- Left-hand support of a wall hat rack; a mirror image serves the right. 3,000 of each a year.
- Datum: wall face, rack's centre plane, underside of the lower shelf.
- Shelves: the side tube of each, 19 mm round, runs out from the wall 240.5 mm left of centre and is carried from below. Undersides at heights 0 and 290 mm. ST3.9 tapping screws come down through them, 139 and 207 mm from the wall.
- Wall spacer: cradles a 19 mm round upright, axis 22 mm from the wall and 199 mm left. Wall screws of 5 mm at heights 62.5 and 208.5 mm; a 6.1 mm locating peg midway.
- Hanger rail: axis 322 mm from the wall, 32.5 mm below datum. Its collar takes a 19 mm round end, reaching in to 162 mm left of centre.
- Worst load: 143 N at the rail, 20 N on each shelf 173 mm out, 39 N on the lower shelf 50 mm out.
- Damp coats; bright metal look.

The spacer and the rail's collar both take a 19 mm round, and the shelves can lie on the same, so one bent tube serves them all without a weld. The wall thickness is settled at the lower wall hole. The moment there is 143 x 300 + 20 x 151 + 39 x 28 = 47 N m. With 2 mm walls and a 6 mm hole through both, the section modulus is 229 mm³ and the stress 205 MPa, under the 235 MPa yield of mild steel. A 1.5 mm wall would reach 248 MPa.

The tube has six bends, all of 40 mm centre-line radius, so one bending die does them. At least 29 mm of straight lies between bends for the clamp. The 3.2 mm pilot holes go through the arms' top walls only and are drilled before bending, while the drill can still reach the lower arm. The wall holes and the 6 mm peg hole in the upright's back follow after bending. Nickel-chrome gives the bright finish.

The part in FreeCAD (millimetres):

```python
"""Left bracket.

x = 0 is the rack's centre plane. y = 0 lies 173 mm out from the wall face, with +y toward the wall.
z = 0 is the lower arm's axis, 9.5 mm below the underside of the lower shelf.
"""

import math

import FreeCAD as App
import Part
from FreeCAD import Vector

TUBE_D = 19
BRACKET_WALL = 2
TUBE_R = TUBE_D / 2
DEBURR = 0.4
SHELF_L = 500
SHELF_GAP = 290
SIDE_X = (SHELF_L - TUBE_D) / 2
PILOT_D = 3.2
SCREW_YS = (-34, 34)
BEND_R, SPLAY_L, SPLAY_DROP, DIP_L = 40, 69, 12, 72
TIP_Y, UPRIGHT_X, UPRIGHT_Y = -82, 199, 151
RAIL_Y, RAIL_DROP = -149, 23
STUB_X = 162  # the stub's end inside the rail
WALL_HOLE_D, WALL_HOLE_PITCH = 6, 146  # for 5 mm wall screws, which the buyer chooses
WALL_SINK_D = 7
WALL_HOLE_ZS = [(SHELF_GAP + side * WALL_HOLE_PITCH) / 2 for side in (-1, 1)]
PEG_D = 6


def bracket_corners(side):
    """Corners of the centre line from the upper arm's tip to the rail stub; side is -1 left, 1 right."""
    arm_x, upright_x = side * SIDE_X, side * UPRIGHT_X
    splay_y, dip_y = UPRIGHT_Y - SPLAY_L, RAIL_Y + DIP_L
    return [Vector(arm_x, TIP_Y, SHELF_GAP), Vector(arm_x, splay_y, SHELF_GAP),
            Vector(upright_x, UPRIGHT_Y, SHELF_GAP - SPLAY_DROP), Vector(upright_x, UPRIGHT_Y, 0),
            Vector(arm_x, splay_y, 0), Vector(arm_x, dip_y, 0),
            Vector(arm_x, RAIL_Y, -RAIL_DROP), Vector(side * STUB_X, RAIL_Y, -RAIL_DROP)]


def rounded_path(corners, radius):
    edges = []
    start = corners[0]
    for before, corner, after in zip(corners, corners[1:], corners[2:]):
        dir_in = (corner - before).normalize()
        dir_out = (after - corner).normalize()
        half_turn = dir_in.getAngle(dir_out) / 2
        setback = radius * math.tan(half_turn)
        bend_start = corner - dir_in * setback
        bend_end = corner + dir_out * setback
        inward = (dir_out - dir_in).normalize()
        bend_mid = corner + inward * (radius / math.cos(half_turn) - radius)
        edges.append(Part.LineSegment(start, bend_start).toShape())
        edges.append(Part.Arc(bend_start, bend_mid, bend_end).toShape())
        start = bend_end
    edges.append(Part.LineSegment(start, corners[-1]).toShape())
    return Part.Wire(edges)


def bent_tube(corners, radius, wall):
    path = rounded_path(corners, radius)
    outer, inner = [
        path.makePipeShell([Part.Wire(Part.makeCircle(r, corners[0], corners[1] - corners[0]))], True, False)
        for r in (TUBE_R, TUBE_R - wall)
    ]
    tube = outer.cut(inner)
    end_edges = [e for f in tube.Faces if isinstance(f.Surface, Part.Plane) for e in f.Edges]
    return tube.makeChamfer(DEBURR, end_edges)


def sunk_holes(body, points, direction, d, sink_d, depth):
    """Holes from a tube's crown, with a 90 degree countersink that is sink_d across there."""
    sink_r = sink_d / 2 + 1
    for point in points:
        top = point - direction
        drill = Part.makeCylinder(d / 2, depth + 1, top, direction)
        sink = Part.makeCone(sink_r, 0, sink_r, top, direction)
        body = body.cut(drill.fuse(sink))
    return body


side = -1

pilots = [
    Part.makeCylinder(PILOT_D / 2, TUBE_R, Vector(side * SIDE_X, y, z + TUBE_R / 2))
    for y in SCREW_YS for z in (0, SHELF_GAP)
]
bracket = bent_tube(bracket_corners(side), BEND_R, BRACKET_WALL).cut(pilots)

wall_holes = [Vector(side * UPRIGHT_X, UPRIGHT_Y - TUBE_R, z) for z in WALL_HOLE_ZS]
bracket = sunk_holes(bracket, wall_holes, Vector(0, 1, 0),
                     WALL_HOLE_D, WALL_SINK_D, TUBE_D + 1)

peg_hole = Part.makeCylinder(PEG_D / 2, TUBE_R,
                             Vector(side * UPRIGHT_X, UPRIGHT_Y + TUBE_R, SHELF_GAP / 2),
                             Vector(0, -1, 0))
bracket = bracket.cut(peg_hole)

result = bracket
Part.show(result)
```
